Where the rear tube of an aeroplane's fin passes through the tail boom, the boom's wall is only 0.6 mm thick. A fitting must reinforce that crossing.

Measured from the point where the two axes cross at right angles:
- The boom is a carbon tube that tapers from 64.7 mm outside diameter 22 mm ahead to 64.0 mm at its open end, 22 mm behind.
- The fin tube, 25 mm carbon, runs upright through both walls of the boom.
- The fin's lowest rib rests on the fitting, 52 mm above the boom's axis.
- The rudder's round nose swings 29 mm behind the fin tube's axis. Keep 2 mm clear of it.
- The fin tube brings about 5 N·m of sideways bending.
- All joints are bonded, and must hold from +20 to -70 °C.

Two are needed a year.

Bending of 5 N·m reaches the boom as a couple across its 64 mm, about 78 N on the edge of each hole. Those edges are 0.6 mm thick, so the collar doubles the wall all the way round with 2.9 mm of nylon and is bored through at top and bottom.

A tapered bore crossed by an upright sleeve would be slow to mill. Powder printing makes it in one piece, and two a year justify no mould.

The bore follows the boom's taper with 0.1 mm for glue, so the collar slides on from the open end. The taper is too slight to stop it in place: with that gap it would run 13 mm too far before it wedged. So the fin tube goes through collar and boom before the glue cures, and sets the collar's place. It reaches 22 mm each way: flush with the boom's end and 7 mm clear of the rudder.

The sleeve is 31 mm outside with a 25.3 mm bore, and its top face at 52 mm carries the rib. Nylon shrinks more than carbon in the cold. Since the collar lies outside both tubes, it tightens on them and does not pull away.

The model, in build123d:

```python
"""Spar collar."""

from build123d import *

AXIS_Z = 510
GLUE = 0.1
SEAT = 0.15
RIB_T = 6
STRONG_T = 3
REAR_SPAR = (25, 0.5)
FIXED_TUBE_X = 35
FIN_X = -5530
FIN_CHORD = 920
RUDDER_CHORD = 475
FIN_RIB_Z = (565, 870, 1215, 1575, 1912)
RUDDER_X = FIN_X - FIN_CHORD + RUDDER_CHORD
BRACKET_Z = FIN_RIB_Z[-1] + STRONG_T / 2
FRAME_X = (16, 300, 770, 1240, 1650)
FRAME_W = 24
KEEL, KEEL_X = (160, 0.8), (-1700, FRAME_X[1] + FRAME_W / 2)
BOOM_ROWS = [(KEEL_X[0], KEEL[0] - 2 * KEEL[1] - 2 * GLUE), (-3900, 96), (-5962, 64)]
MOUNT_T = 3
BASE = (Align.CENTER, Align.CENTER, Align.MIN)


def outline(points):
    """A polygon, whichever way round its corners run."""
    points = [tuple(p)[:2] for p in points]
    turn = sum(a[0] * b[1] - b[0] * a[1] for a, b in zip(points, points[1:] + points[:1]))
    with BuildSketch() as shape:
        Polygon(*(points if turn > 0 else points[::-1]), align=None)
    return shape.sketch


def turned(profile, axis=Axis.Z):
    """A round piece from its half section: (radius, z), or (x, radius) about X."""
    with BuildPart() as piece:
        revolve(Plane.XZ * outline(profile), axis)
    return piece.part


def seat(size):
    """The hole that a tube is bonded in."""
    return size[0] + 2 * SEAT


FIN_FILM_Z = (FIN_RIB_Z[0] - RIB_T / 2, BRACKET_Z)


def boom_radius(x):
    (x0, d0), (x1, d1) = BOOM_ROWS[:2] if x > BOOM_ROWS[1][0] else BOOM_ROWS[1:]
    return (d0 + (d1 - d0) * (x - x0) / (x1 - x0)) / 2


x = RUDDER_X + FIXED_TUBE_X
size = REAR_SPAR
reach = 22

inside = [(way * reach, boom_radius(x + way * reach) + GLUE) for way in (1, -1)]
with BuildPart() as collar:
    add(turned(inside + [(u, r + MOUNT_T - GLUE) for u, r in inside[::-1]], Axis.X))
    Cylinder(size[0] / 2 + MOUNT_T, FIN_FILM_Z[0] - AXIS_Z, align=BASE)
    add(turned(inside + [(u, 0) for u, _ in inside[::-1]], Axis.X), mode=Mode.SUBTRACT)
    Cylinder(seat(size) / 2, KEEL[0], mode=Mode.SUBTRACT)

result = collar.part
```
